Below the body shell, a robot mower's tail is open. Close it, so that feet stay away from the blades and the castors are hidden.

Zero is on the ground under the drive axle. The shell's lower edge runs from 130 mm back and 181 out, 113 high, round the tail at 399 back, 118 high. The chassis has bosses for 3.5 mm screws on both sides, 135, 225 and 285 back and about 100 out, ending 112 to 115 high. The wheels' lugs reach 103 back. The castors' wheels sweep 57 mm round points 321 back and 82 out, up to 70 high; their forks sweep 38 mm up to 78 high, and 20 mm above that.

A carrying grip hangs at the tail with its lip 112 high; fingers need 30 mm of depth behind it and 25 below. Its two screws, 371 back and 55 out, have 8 mm heads and are driven from underneath.

Keep 45 mm off the ground. It may back into a wall with 1 J. Sun and hose; 40,000 a year.

One band round the tail has no joints to catch grass, so I mould it in one piece, 3 mm thick, in unpainted ASA that stands sun and scrapes. It ends 54 mm above the ground.

Its top edge tucks in under the shell with a 1.5 mm gap, so the two mouldings can differ a little without touching. Six ribbed tabs reach in to the chassis screws.

The free ends at the wheels would flap, so each closes in a hollow post 13 mm long and up to 15 wide, 10 mm clear of the lugs.

Under the grip a pocket goes 36 mm deep from the grip's face and leaves 28 mm below the lip. Behind the lip that is 34 mm in the middle and 31 at the outer fingers, 40 mm out, where the tail curves forward. A pocket 32 mm deep would give 30 in the middle, but only 27 at the outer fingers: 3 short. Its floor is 84 mm high, over the castors' sweep. Two 9 mm holes in it pass the driver for the grip's screws and drain the water afterwards.

Everything draws up and down, without slides: the room between the posts widens downward, so the core can leave it. Each post's end wall rises to 110 mm, into the band's top. If it stopped at 106 mm, it would end 2 mm under the band's top, which overhangs it by 1.2 mm, and neither half of the mould would reach into that slot. The post's outer side does stop at 106: any higher, it would stand off the band's sloping shoulder and leave a sharp groove.

The model, in build123d:

```python
"""Skirt."""

import math
from functools import cache
from build123d import *

WALL = 2.5                       # mouldings
DRAFT = 1.5
SHUT_OFF = 4                     # the lean of edges at which one half of a mould shuts on the other
COVE, RIB_COVE = 1.2, 0.8        # inside corners between walls, and at the roots of ribs
SIDES = (-1, 1)                  # right, left
ARCH_R = 111
STATIONS, PATCH = 57, 7          # upright sections, fanned from tail to nose, and how many one face spans
FAN_X, FAN_HALF = -112, 172      # the spine from which they spread
CROWN = [(-385, 222), (-358, 233), (-325, 242), (-280, 248), (-215, 250), (-136, 248), (-56, 239.5), (13, 224), (70, 204.5), (124, 183), (150, 172)]
CAMBER = 1200
PANEL_LINE = [(-358, 0, 0.6), (-353, 48, 0.6), (-340, 77, 0.6), (-312, 86, 0.6), (-234, 95, 1), (-136, 99, 3.5), (-38, 96, 5.2), (49, 89, 5.2),
              (88, 83, 5.2), (110, 71, 5.2), (121, 42, 5.2), (124, 0, 5.2)]
BAND_LINE = [(-369, 0, 228.5, 20), (-364, 52, 228, 20), (-350, 90, 227, 12), (-320, 106, 230, 3), (-255, 114, 236, 2), (-172, 119, 237, 2), (-92, 118, 229.5, 2),
             (-5, 114, 213, 2), (60, 108, 193, 2), (105, 101, 172, 2), (135, 95, 154, 2), (155, 84, 145, 4), (168, 50, 143, 9), (174, 0, 142.5, 9)]
VALLEY_LINE = [(-372, 0, 225, 9), (-330, 115, 222, 9), (-200, 140, 224, 30), (-100, 141, 219, 30), (-45, 134, 213, 24), (10, 124, 203, 7), (60, 117, 185, 4),
               (103, 109, 165, 3), (136, 101, 148, 3), (158, 89, 141, 3), (173, 52, 139, 9), (179, 0, 138.5, 9)]
CREST_LINE = [(-376, 0, 223, 9), (-335, 128, 216, 9), (-200, 152, 214, 30), (-120, 155, 210, 30), (-72, 158, 216, 9), (-20, 163, 223, 3), (17, 165, 222, 2), (53, 163, 212, 2),
              (96, 151, 189, 1.5), (126, 133, 164, 1.5), (146, 116, 147, 1.5), (160, 99, 138.5, 1.5), (173, 74, 135, 1.5), (182, 38, 134, 1.5), (185, 0, 134, 1.5)]
SHOULDER_LINE = [(-380, 0, 222, 2), (-374, 59, 221, 2), (-354, 114, 217, 2), (-319, 146, 212, 1.5), (-261, 159, 207, 1.5), (-202, 167, 201, 1.5), (-143, 175, 194, 1.5),
                 (-105, 180, 191, 5), (-75, 184, 194, 5), (-45, 186.5, 208, 2), (0, 188, 217, 1.5), (45, 187.5, 207.5, 1.5), (78, 184.5, 187, 2), (101, 175, 167, 9),
                 (124, 156, 150, 25), (154, 118, 134, 25), (173, 78, 129, 9), (182.5, 39, 129, 9), (185.5, 0, 129, 9)]
KNEE_LINE = [(-395, 0, 180, 12), (-389, 59, 177, 12), (-365, 121, 163, 12), (-325, 154, 150, 5), (-262, 164, 145, 2), (-190, 172, 139, 2), (-130, 178.5, 134, 2),
             (-70, 186, 132, 4), (0, 190, 134, 4), (60, 190, 134, 4), (93, 187, 138, 12), (112, 178, 136, 25), (133, 154, 130, 25), (154, 121, 125, 25),
             (173, 81, 124, 9), (182.5, 39, 124, 9), (185.7, 0, 124, 9)]
CHIN_LINE = [(-398, 0, 150, 12), (-392, 59, 148, 12), (-368, 123, 142, 9), (-327, 157, 136, 3), (-262, 167, 132, 2), (-190, 174.5, 129, 2), (-130, 180.5, 125, 2),
             (-70, 187, 120, 4), (0, 190.5, 118, 4), (60, 190.5, 115, 4), (95, 189, 111, 4), (113, 182.5, 109, 4), (134, 157, 109, 2), (154, 121.5, 118.5, 1),
             (173.3, 81, 119.5, 1), (183, 39, 119.5, 1), (186, 0, 119.5, 1)]
HEM_LINE = [(-399, 0, 118), (-393, 59, 118), (-369, 123.5, 118), (-327.5, 158, 118), (-262, 167.5, 117), (-190, 175, 115), (-130, 181, 113.5),
            (-70, 187.5, 110), (0, 191, 107), (60, 191, 105), (95, 189.5, 104), (113, 182.7, 104), (134, 157, 104), (152, 120.3, 104),
            (170, 79.5, 104), (179.5, 38.5, 104), (182.5, 0, 104)]
FENDER_FADE = (-150, -70)        # the fender grows out of the shoulder between these x
NOSE_FADE, NOSE_UPRIGHT = (84, 128), 112
SHOULDER_BULGE = 0.045
SMALL, MEDIUM, LARGE = 2.9, 3.5, 4.2
CLEAR = {SMALL: 3.3, MEDIUM: 3.9, LARGE: 4.6}
BELT_LINE = [(-409.5, 0, 108), (-398, 81, 108), (-366, 145, 108), (-342, 167, 108), (-313, 180, 108), (-275, 184, 107.5), (-200, 184, 106), (-125, 184.5, 105),
             (-60, 191, 102), (60, 196, 99), (135, 170, 99), (181, 92, 99), (196, 0, 99)]
SKIRT_BOTTOM, SKIRT_WALL = 54, 3
SKIRT_END = -113
HEM_GAP = 1.5
POST_LENGTH, POST_WIDTH, POST_Y, POST_TOP = 13, 16, 186.5, 106          # the posts that end the skirt at the wheel arches
END_WALL = (182, 110)            # up to this far out, a post's end wall rises to this height, into the band's top
HAND_RECESS = [(-92, 125), (-68, 84), (68, 84), (92, 125)]
HAND_BACK = -362                 # the recess reaches 36 under the grip, and 31 behind its lip at the outer fingers
SKIRT_SCREWS = [(-135, 100), (-225, 98), (-285, 98)]
GRIP_SCREWS = (-371.5, 55)


def slope(degrees):
    return math.tan(math.radians(degrees))


def eased(x, x0, x1):
    t = min(max((x - x0) / (x1 - x0), 0), 1)
    return t * t * (3 - 2 * t)


def both(points):
    """Each point and its twin on the other side."""
    return [(p[0], s * p[1], *p[2:]) for p in points for s in SIDES]


def closed(half):
    """A whole outline from its left half, which runs from tail to nose."""
    return [(p[0], -p[1], *p[2:]) for p in half if p[1]] + half[::-1]


def rect(x0, x1, y0, y1):
    return [(x0, y0), (x1, y0), (x1, y1), (x0, y1)]


def outline(corners, radius=0.0, grow=0.0, z=0.0):
    """An anticlockwise polygon with round corners, grown all round; a corner may bring its own radius."""
    points, bends = [Vector(c[0], c[1], z) for c in corners], []
    for k, p in enumerate(points):
        a, b = (p - points[k - 1]).normalized(), (points[(k + 1) % len(points)] - p).normalized()
        turn = math.atan2(a.cross(b).Z, a.dot(b))
        out = Vector(a.Y + b.Y, -a.X - b.X).normalized()
        p += out * (grow / math.cos(turn / 2))
        r = corners[k][2] if len(corners[k]) > 2 else radius
        r = r and max(r + grow * math.copysign(1, turn), 0.3)
        leg = r * abs(math.tan(turn / 2))
        bends.append((p - a * leg, p - out * math.copysign(r / math.cos(turn / 2) - r, turn), p + b * leg))
    edges = []
    for k, (start, middle, end) in enumerate(bends):
        edges.append(Edge.make_line(bends[k - 1][2], start))
        if (end - start).length > 1e-6:
            edges.append(Edge.make_three_point_arc(start, middle, end))
    return Wire(edges)


def pad(corners, radius, z0, z1, draft=DRAFT, grow=0.0, on=Plane.XY):
    """A drafted block: the outline lies at z0 and narrows toward z1."""
    ends = (grow, z0), (grow - abs(z1 - z0) * slope(draft), z1)
    return Solid.make_loft([on * outline(corners, radius, g, z) for g, z in ends], ruled=True)


def peg(at, d, z0, z1, draft=1.0, on=Plane.XY):
    """A drafted round boss or core pin: d across at z0, narrowing toward z1."""
    base = Plane(on.from_local_coords((at[0], at[1], z0)), x_dir=on.x_dir, z_dir=on.z_dir * math.copysign(1, z1 - z0))
    if not draft:
        return Solid.make_cylinder(d / 2, abs(z1 - z0), base)
    return Solid.make_cone(d / 2, d / 2 - abs(z1 - z0) * slope(draft), abs(z1 - z0), base)


def rib(a, b, thick, z0, z1, draft=0.5):
    """A drafted rib from a to b, with its root at z0."""
    along = Vector(b[0] - a[0], b[1] - a[1])
    return pad(rect(0, along.length, -thick / 2, thick / 2), 0, z0, z1, draft, on=Plane((a[0], a[1], 0), x_dir=along, z_dir=(0, 0, 1)))


def creases(part, where=lambda at: True, inside=True):
    """The sharp inside corners of a part, or its outside edges, whose middles lie where this says."""
    met, found = {}, []
    for face in part.faces():
        for edge in face.edges():
            if where(edge @ 0.5):
                normal = face.normal_at(edge @ 0.5)
                if edge in met and normal.get_angle(met[edge]) > 30 and (normal.cross(edge % 0.5).dot(met[edge]) > 0) == inside:
                    found.append(edge)
                met[edge] = normal
    return found


def fair(rows, loop=False, steps=24):
    """Close points on a smooth curve through the rows."""
    n = len(rows)
    spans = [(rows[k], rows[(k + 1) % n], math.dist(rows[k][:2], rows[(k + 1) % n][:2])) for k in range(n if loop else n - 1)]
    rates = [[(v - u) / h for u, v in zip(a, b)] for a, b, h in spans]
    ways = [rates[min(k, len(rates) - 1)] for k in range(n)]
    for _ in range(25):
        for k in range(n) if loop else range(1, n - 1):
            g, h = spans[k - 1][2], spans[k][2]
            ways[k] = [(h * (3 * p - u) + g * (3 * q - v)) / (2 * (g + h)) for p, q, u, v in zip(rates[k - 1], rates[k], ways[k - 1], ways[(k + 1) % n])]
    return [[(1 + 2 * t) * (1 - t) ** 2 * u + t * (1 - t) ** 2 * h * p + t * t * (3 - 2 * t) * v + t * t * (t - 1) * h * q for u, v, p, q in zip(a, b, ways[k], ways[(k + 1) % n])]
            for k, (a, b, h) in enumerate(spans) for t in (i / steps for i in range(steps))] + [list(spans[-1][1])]


@cache
def fan():
    """Each station's foot on the spine and its outward direction."""
    turns = [math.pi * k / (STATIONS - 1) for k in range(STATIONS)]
    return [(Vector(FAN_X - FAN_HALF * math.cos(t), 0, 0), Vector(-0.9 * math.cos(t) ** 3, abs(round(math.sin(t), 9)), 0).normalized()) for t in turns]


def stationed(line):
    """A character line where it crosses each station."""
    points, found = fair(closed(line), loop=True), []
    for foot, way in fan():
        x, dx, dy = foot.X, way.X, way.Y
        side = [(p[0] - x) * dy - p[1] * dx for p in points]
        k = next(k for k, p in enumerate(points[:-1]) if side[k] * side[k + 1] <= 0 and side[k] != side[k + 1] and (p[0] - x) * dx + p[1] * dy > 0)
        found.append([u + (v - u) * side[k] / (side[k] - side[k + 1]) for u, v in zip(points[k], points[k + 1])])
    return found


def tangents(points):
    """The run of a line from station to station; it crosses the middle plane square."""
    whole = [Vector(points[1].X, -points[1].Y, points[1].Z), *points, Vector(points[-2].X, -points[-2].Y, points[-2].Z)]
    return [(b - a) / 2 for a, b in zip(whole, whole[2:])]


def moved_out(points, by, up=0.0):
    """A line moved outward in plan, each point within its station, and upward."""
    return [p + way * (by / way.dot(Vector(-t.Y, t.X, 0).normalized())) + Vector(0, 0, up) for p, t, (_, way) in zip(points, tangents(points), fan())]


def level(points, z):
    return [Vector(p.X, p.Y, z) for p in points]


def sunk(lines, depth):
    """The lines of a faceted skin, moved into it by depth."""
    out = []
    for k, line in enumerate(lines):
        row = []
        for i, (p, t) in enumerate(zip(line, tangents(line))):
            normals = [(lines[j + 1][i] - lines[j][i]).cross(t).normalized() * -1 for j in (k - 1, k) if 0 <= j < len(lines) - 1]
            p = p - (normals[0] + normals[-1]) * (depth / (1 + normals[0].dot(normals[-1])))
            square = Vector(fan()[i][1].Y, -fan()[i][1].X, 0)
            row.append(p - t * ((p - line[i]).dot(square) / t.dot(square)))
        out.append(row)
    return out


def blended(lines, sizes):
    """The same skin with a blend along each inner line: three lines in place of one."""
    out = [lines[0]]
    for before, line, after, size in zip(lines, lines[1:], lines[2:], sizes):
        rows = []
        for a, p, b, s in zip(before, line, after, size):
            leg = (max(s, 1) ** -4 + (0.48 * (a - p).length) ** -4 + (0.48 * (b - p).length) ** -4) ** -0.25
            rows.append((p + (a - p).normalized() * leg, p, p + (b - p).normalized() * leg))
        out.append(tuple(zip(*rows)))
    return out + [lines[-1]]


def backward(lines):
    return [line[::-1] if isinstance(line, tuple) else line for line in lines[::-1]]


def poles(points, first):
    """The Bezier poles of a line over one patch: it meets every station and runs on smoothly into the next patch."""
    def way(i):
        near = [points[abs(k) if k < STATIONS else 2 * STATIONS - 2 - k] for k in range(i - 2, i + 3)]
        a, b, _, c, d = (p if 0 <= k < STATIONS else Vector(p.X, -p.Y, p.Z) for k, p in enumerate(near, i - 2))
        return ((c - b) * 8 - (d - a)) / 12

    n, start, end = PATCH + 2, points[first], points[first + PATCH]
    known = {0: start, 1: start + way(first) * (PATCH / n), n - 1: end - way(first + PATCH) * (PATCH / n), n: end}
    rows = []
    for i in range(1, PATCH):
        share = [math.comb(n, k) * (i / PATCH) ** k * (1 - i / PATCH) ** (n - k) for k in range(n + 1)]
        rows.append(share[2:-2] + list(points[first + i] - sum((p * share[k] for k, p in known.items()), Vector())))
    for k in range(len(rows)):
        pivot = [v / rows[k][k] for v in rows[k]]
        rows = [pivot if j == k else [v - row[k] * w for v, w in zip(row, pivot)] for j, row in enumerate(rows)]
    return [known[0], known[1], *(Vector(*row[-3:]) for row in rows), known[n - 1], known[n]]


def ring(lines, last=STATIONS - 1):
    """The solid whose section runs through these lines, from the tail along both sides; a tuple of three lines is a blend."""
    groups, faces = [line if isinstance(line, tuple) else [line] for line in lines], []
    for first in range(0, last, PATCH):
        nets = [[poles(line, first) for line in group] for group in groups]
        faces += [Face.make_bezier_surface([nets[k - 1][-1], net[0]]) for k, net in enumerate(nets)]
        faces += [Face.make_bezier_surface(net) for net in nets if len(net) > 1]
    if last < STATIONS - 1:                              # a ring that stops short is closed in that station's plane
        ends = [[line[last] for line in group] for group in groups]
        faces.append(Face(Wire([Edge.make_line(ends[k - 1][-1], c[0]) for k, c in enumerate(ends)] + [Edge.make_bezier(*c) for c in ends if len(c) > 1])))
    solid = Solid(Shell(faces + [f.mirror(Plane.XZ) for f in faces]))
    return solid.fix() if solid.volume < 0 else solid


ACROSS = Plane.YZ                # sketches in (y, z), raised along x


@cache
def crown_points():
    return fair(CROWN, steps=60)


def top(x, y=0.0):
    """Height of the top panel's surface."""
    (x0, z0), (x1, z1) = next((a, b) for a, b in zip(crown_points(), crown_points()[1:]) if b[0] >= x)
    return z0 + (z1 - z0) * (x - x0) / (x1 - x0) - y * y / CAMBER


@cache
def skin():
    """The shell's lines from the panel down to the hem, and the sizes of their blends."""
    rows = [stationed(line) for line in (BAND_LINE, VALLEY_LINE, CREST_LINE, SHOULDER_LINE, KNEE_LINE, CHIN_LINE, HEM_LINE)]
    lines = [[Vector(x, y, top(x, y) - proud) for x, y, proud in stationed(PANEL_LINE)]] + [[Vector(*p[:3]) for p in row] for row in rows]
    for i, (band, shoulder) in enumerate(zip(lines[1], lines[4])):
        grown, chord = eased(lines[3][i].X, *FENDER_FADE), shoulder - band
        bulge = fan()[i][1] * -chord.Z + Vector(0, 0, chord.dot(fan()[i][1]))
        for k in (2, 3):
            lines[k][i] = lines[k][i] * grown + (band + chord * ((k - 1) / 3) + bulge * SHOULDER_BULGE) * (1 - grown)
    sizes = [[p[3] for p in row] for row in rows[:-1]]
    for i, (_, way) in enumerate(fan()):                 # ahead of the arch one convex face runs from the crest to the chin
        crest, chin = lines[3][i], lines[6][i]
        grown = eased(chin.X, *NOSE_FADE)
        for k, u in ((4, 0.68), (5, 0.36)):
            z = max(NOSE_UPRIGHT + u * (crest.Z - NOSE_UPRIGHT), chin.Z + 0.9 * u * (crest.Z - chin.Z))
            spot = Vector(chin.X, chin.Y, z) - way * ((chin - crest).dot(way) * ((z - NOSE_UPRIGHT) / (crest.Z - NOSE_UPRIGHT)) ** 1.8) if grown else chin
            lines[k][i] = spot * grown + lines[k][i] * (1 - grown)
    for k in (5, 6, 7):                                  # the flank keeps its draft; only the chin recedes
        for i, (_, way) in enumerate(fan()):
            above, here = lines[k - 1][i], lines[k][i]
            short = (above - here).dot(way) + (above.Z - here.Z) * slope(DRAFT)
            if short > 0 and (k < 7 or here.X < ARCH_R + 20):
                lines[k][i] = here + way * short
    return lines, sizes


@cache
def skirt_lines():
    hem, belt = skin()[0][7], [Vector(*p) for p in stationed(BELT_LINE)]
    foot = level(moved_out(belt, 1.5), SKIRT_BOTTOM)
    return [moved_out(hem, -10, -HEM_GAP), moved_out(hem, -0.5, -HEM_GAP), belt, foot]


def skirt_lining(depth):
    lines = sunk(skirt_lines(), depth)
    return [moved_out(lines[0], depth / 20), *lines[1:-1], level(lines[-1], SKIRT_BOTTOM)]


def skirt_tabs():
    """Where the skirt's tabs are screwed to the chassis: (x, y, height of the tab's top, y of its root)."""
    edge = skirt_lines()[0]
    near = [min(edge, key=lambda p: abs(p.X - x)) for x, _ in SKIRT_SCREWS]
    return [(x, y, round(p.Z - 0.6, 1), p.Y + 5) for (x, y), p in zip(SKIRT_SCREWS, near)]


def within_skirt(reach, last):
    """All that lies inside the middle of the skirt's wall, so far inward and up to this station."""
    middle, z = skirt_lining(SKIRT_WALL / 2), SKIRT_BOTTOM - 3
    inward = moved_out(middle[0], -reach)
    return ring([inward, *middle[1:-1], level(middle[-1], z), level(moved_out(inward, -(inward[0].Z - z) * slope(SHUT_OFF + 1)), z)], last=last)


def hand_recess(wall):
    """The pocket for the hand under the tail grip, or with a wall its outside."""
    scoop = pad(HAND_RECESS, 6, HAND_BACK + 8, -420, -1, wall, ACROSS)
    scoop = scoop.split(Plane((HAND_BACK + wall, 0, 100), z_dir=(1, 0, -slope(DRAFT))), Keep.BOTTOM)
    return scoop.fillet(COVE + wall, creases(scoop, lambda at: at.X > HAND_BACK - 5, inside=False))


def between_posts(x0, x1):
    """The room between the skirt's two posts, which widens downward."""
    half = POST_Y - POST_WIDTH
    edge = [(half + (POST_TOP - z) * slope(SHUT_OFF), z) for z in (SKIRT_BOTTOM - 10, POST_TOP + 20)]
    return pad([*edge, *[(-y, z) for y, z in edge[::-1]]], 0, x0, x1, 0, on=ACROSS)


def end_post(x0, x1, z1, side):
    """A post that closes the skirt toward the wheel arch, and its hollow, which opens away from the arch and inward."""
    behind, ahead = (10, 0) if x0 < 0 else (0, 10)
    post = pad(rect(x0, x1, *sorted((side * (POST_Y - POST_WIDTH - 6), side * POST_Y))), 4, SKIRT_BOTTOM - 0.5, z1, 0.8)
    return post.cut(between_posts(x0 - 1, x1 + 1)), pad(rect(x0 - behind, x1 + ahead, *sorted((side * (POST_Y - 26), side * POST_Y))), 4, SKIRT_BOTTOM - 1, z1 + 1 if behind else z1 - 4, 0.8, -WALL)


@cache
def make_skirt():
    lines, blends = skirt_lines(), [[2] * STATIONS] * 2
    reach, high = END_WALL                               # beyond this reach the posts stop at POST_TOP, within the band's shoulder
    posts = [post.cut(hollow).cut(pad(rect(SKIRT_END - 20, SKIRT_END + 5, *sorted((s * reach, s * 200))), 0, POST_TOP, high + 10, 0))
             for s in SIDES for post, hollow in [end_post(SKIRT_END - POST_LENGTH, SKIRT_END, high, s)]]
    with BuildPart() as skirt:
        add(ring([*blended(lines, blends), *backward(blended(skirt_lining(SKIRT_WALL), blends))], last=STATIONS // 2))
        with Locations((SKIRT_END - 2, 0, 0)):
            Box(100, 400, 300, align=(Align.MIN, Align.CENTER, Align.MIN), mode=Mode.SUBTRACT)
        add([*posts, hand_recess(WALL) & within_skirt(40, 14)])
        fillet(creases(skirt.part, lambda at: at.X < HAND_BACK - 14 and at.Z < 100), COVE)
        for x, y, z, root in skirt_tabs():
            for s in SIDES:
                tab = pad([(u, v, 4 if abs(v) < y else 0) for u, v in rect(x - 11, x + 11, *sorted((s * (y - 8), s * root)))], 0, z - WALL, z)
                tab = tab.fuse(*[rib((x + dx, s * (y - 3)), (x + dx, s * (root - 1)), 1.8, z - 1, z - 10) for dx in (-8.5, 8.5)])
                add(tab.fillet(RIB_COVE, creases(tab)))
        add([hand_recess(0), *[peg(p, CLEAR[MEDIUM], 100, 120, 0) for p in both(SKIRT_SCREWS)],
             *[peg(p, 9, 75, 90, 0) for p in both([GRIP_SCREWS])]], mode=Mode.SUBTRACT)                                  # drains, through which the grip is screwed on
    return skirt.part


result = make_skirt()
```
